- Two of these hold the steering servo of a small off-road model car, one at each end of the servo.
- Datum: a 2.2 mm hole in the chassis plate, at the plate's top face; x rearward, y outward, z up. The hole is open from below.
- The servo's ear, 2.5 mm thick, rests with its rear face in the plane x = −8. Its screw hole is at y = 0, z = 15.
- The servo case runs back from the ear to x = 8, between z = 8.9 and 21.1. Its side is at y = −2.5.
- A side guard begins at y = 2.55, where its screw boss bulges toward the servo at x = −5.
- Load: 6 N sideways at the ear's hole, reversing with the steering.
- Grit and damp. The servo must come off for replacement.
- 40,000 a year.

Between servo case and guard there are 5.05 mm. An upright 4.4 mm thick leaves 0.3 mm to the case and 0.35 mm to the guard, and being symmetrical it serves both ends of the servo.

It is moulded in PA6-GF30, lying on its side, and slides core the two screw holes. Both holes are 1.7 mm, so M2 screws form their own threads: one 6.8 mm deep from below, one 6.2 mm deep behind the ear.

The front face is a flat wall at x = −8, rising to 17.6 mm, 2.6 mm above the ear's hole. The back is upright for 7.8 mm and then slopes, from a 10.5 mm long foot to a 7 mm top, which puts material where the bending is greatest. At the foot, 6 N × 15 mm = 90 Nmm on 10.5 × 4.4² / 6 = 34 mm³ gives under 3 MPa, so the screws' grip governs, not the wall.

CAD program (CadQuery, mm):

```python
"""Servo mount."""

import cadquery as cq

DRAFT = 1
PILOT = 1.7
SERVO = cq.Vector(44, 5.3, 30)
SERVO_SCREWS = 27.8
FLOOR = 15
SERVO_MOUNT = cq.Vector(SERVO.x + 8, SERVO_SCREWS / 2, FLOOR)

face, top = SERVO.x - SERVO_MOUNT.x, SERVO.z - FLOOR + 2.6

outline = (
    cq.Sketch()
    .polygon([(face, 0), (2.5, 0), (2.5, 7.8), (face + 7, top), (face, top), (face, 0)])
    .vertices(">X except <Y")
    .fillet(1)
    .reset()
    .vertices(">Y except <X")
    .fillet(1)
    .reset()
    .vertices("<X except <Y")
    .fillet(0.5)
    .reset()
)

# Extrudes both ways from the parting plane
part = cq.Workplane("XZ").placeSketch(outline).extrude(2.2, both=True, taper=DRAFT)

floor_bore = cq.Workplane("XY", origin=(0, 0, -0.1)).circle(PILOT / 2).extrude(6.8 + 0.1)
servo_bore = (
    cq.Workplane("YZ", origin=(face - 0.1, 0, SERVO.z - FLOOR))
    .circle(PILOT / 2)
    .extrude(6.2 + 0.1)
)

result = part.cut(floor_bore).cut(servo_bore)
```
